- Job: insulate the coils of a servo motor from the steel of one stator slot.
- Slot: 126 mm long, 10 mm deep, 12.5 mm wide at the mouth side and 17.8 at the bottom; mouth 3 mm wide in the middle; bottom corners R0.6. Stacked sheets stagger slightly.
- A closing strip 11.4 mm wide slides in under the mouth after winding.
- At least 3 mm of surface path from wire to steel, at the ends and at the mouth.
- It must take as little room from the copper as it can, and stay put while a needle winds.
- 400 V drive; temperature is watched at 120 °C; resin dip.
- 72,000 a year.

Copper space is what a liner costs, so it is a single film of PET, 0.25 mm thick, cut flat and folded hot to the slot's shape. A moulded lining would need thicker walls.

The fold follows the slot with 0.1 mm of play for the stagger of the sheets. It is 132.4 mm long and so stands 3.2 mm out at each end. At the mouth it turns in under both tooth tips, and each lip ends 1.7 mm from the slot's middle, just clear of the 3 mm opening. The closing strip reaches 5.7 mm from the middle, so strip and lip overlap by 4 mm; that is the surface path at the mouth. The lips also keep the liner from lifting out during winding. They don't hold it lengthwise, though: with plain ends and play all round, a needle that drags it 1 mm along leaves one end only about 2 mm of the 3 mm path. So its back has a cuff at each end, 12 mm wide: 3 mm of film folded outward and back, whose edge stops against the end of the stack. Each cuff has 0.2 mm of play there for the stack's length, and a liner pushed that far still stands 3 mm out. The cuffs stand 0.25 mm off the back, so that they catch the steel wherever the liner lies in its play. The flat film is about 139 mm long there. The liner is pushed in from one end of the stack; the leading cuff is pressed flat on its way through the slot and springs out at the far end.

PET is good to about 130 °C. That leaves little above the 120 °C trip, so the slot's hottest place must be measured.

The part in FreeCAD (millimetres):

```python
"""Slot liner. Its back lies on z = 0, with the cuffs below it, and its length along x."""

import math

import FreeCAD as App
import Part
from FreeCAD import Vector

STACK_L = 126
SLOTS = 12
TOOTH_W = 11
SLOT_TOP = 44.5
SLOT_BOTTOM = 54.5
SLOT_R = 0.6
SLOT_ANGLE = 360 / SLOTS
LINER_T, LINER_PLAY, LINER_OUT, LINER_LIP, LINER_LIP_R = 0.25, 0.1, 3.2, 1.7, 0.5  # the play takes up the stagger of the sheets; the lips end that far from the slot's middle
LINER_L, LINER_TOP, LINER_BACK = STACK_L + 2 * LINER_OUT, SLOT_TOP + LINER_PLAY, SLOT_BOTTOM - LINER_PLAY
COIL_GAP = LINER_PLAY + LINER_T
COIL_BOTTOM = SLOT_BOTTOM - COIL_GAP
CUFF_L, CUFF_W = 3, 12  # shorter than LINER_OUT by the play at the stack's end

X, Y, Z = Vector(1, 0, 0), Vector(0, 1, 0), Vector(0, 0, 1)


def outline(points, x_dir, y_dir):
    """A face through corners (x, y) or (x, y, radius), drawn along x_dir and y_dir."""
    corners = [x_dir * p[0] + y_dir * p[1] for p in points]
    count = len(points)
    bends = []  # start, middle and end of the arc at each corner
    for i, p in enumerate(points):
        corner = corners[i]
        if len(p) == 2:
            bends.append((corner, None, corner))
            continue
        radius = p[2]
        back = (corners[i - 1] - corner).normalize()
        ahead = (corners[(i + 1) % count] - corner).normalize()
        half = back.getAngle(ahead) / 2
        reach = radius / math.tan(half)
        middle = corner + (back + ahead).normalize() * (radius / math.sin(half) - radius)
        bends.append((corner + back * reach, middle, corner + ahead * reach))
    edges = []
    for i, (start, middle, end) in enumerate(bends):
        if middle is not None:
            edges.append(Part.Arc(start, middle, end).toShape())
        edges.append(Part.LineSegment(end, bends[(i + 1) % count][0]).toShape())
    return Part.Face(Part.Wire(edges))


def slot_half(s, inset=0.0):
    """Half the width of a slot at the distance s from the axis."""
    half = math.radians(SLOT_ANGLE / 2)
    return (s * math.sin(half) - TOOTH_W / 2 - inset) / math.cos(half)


depth = LINER_BACK - LINER_TOP
side = [(slot_half(LINER_BACK, LINER_PLAY), 0, SLOT_R), (slot_half(LINER_TOP, LINER_PLAY), depth, LINER_LIP_R), (LINER_LIP, depth), (LINER_LIP, depth - LINER_T),
        (slot_half(LINER_TOP + LINER_T, COIL_GAP), depth - LINER_T, LINER_LIP_R - LINER_T), (slot_half(COIL_BOTTOM, COIL_GAP), LINER_T, SLOT_R - LINER_T)]
end = LINER_L / 2
cuff = [(end, 0), (end, -2 * LINER_T, LINER_T), (end - CUFF_L, -2 * LINER_T), (end - CUFF_L, -LINER_T), (end - LINER_T, -LINER_T), (end - LINER_T, 0)]

profile = outline(side + [(-x, y, *r) for x, y, *r in reversed(side)], Y, Z)
liner = profile.translated(X * -end).extrude(X * LINER_L)
# A cuff at each end, folded outward and back, stops the liner against the stack
cuffs = []
for way in (1, -1):
    profile = outline([(way * x, *rest) for x, *rest in cuff], X, Z)
    cuffs.append(profile.translated(Y * (-CUFF_W / 2)).extrude(Y * CUFF_W))

result = liner.multiFuse(cuffs).removeSplitter()
Part.show(result)
```
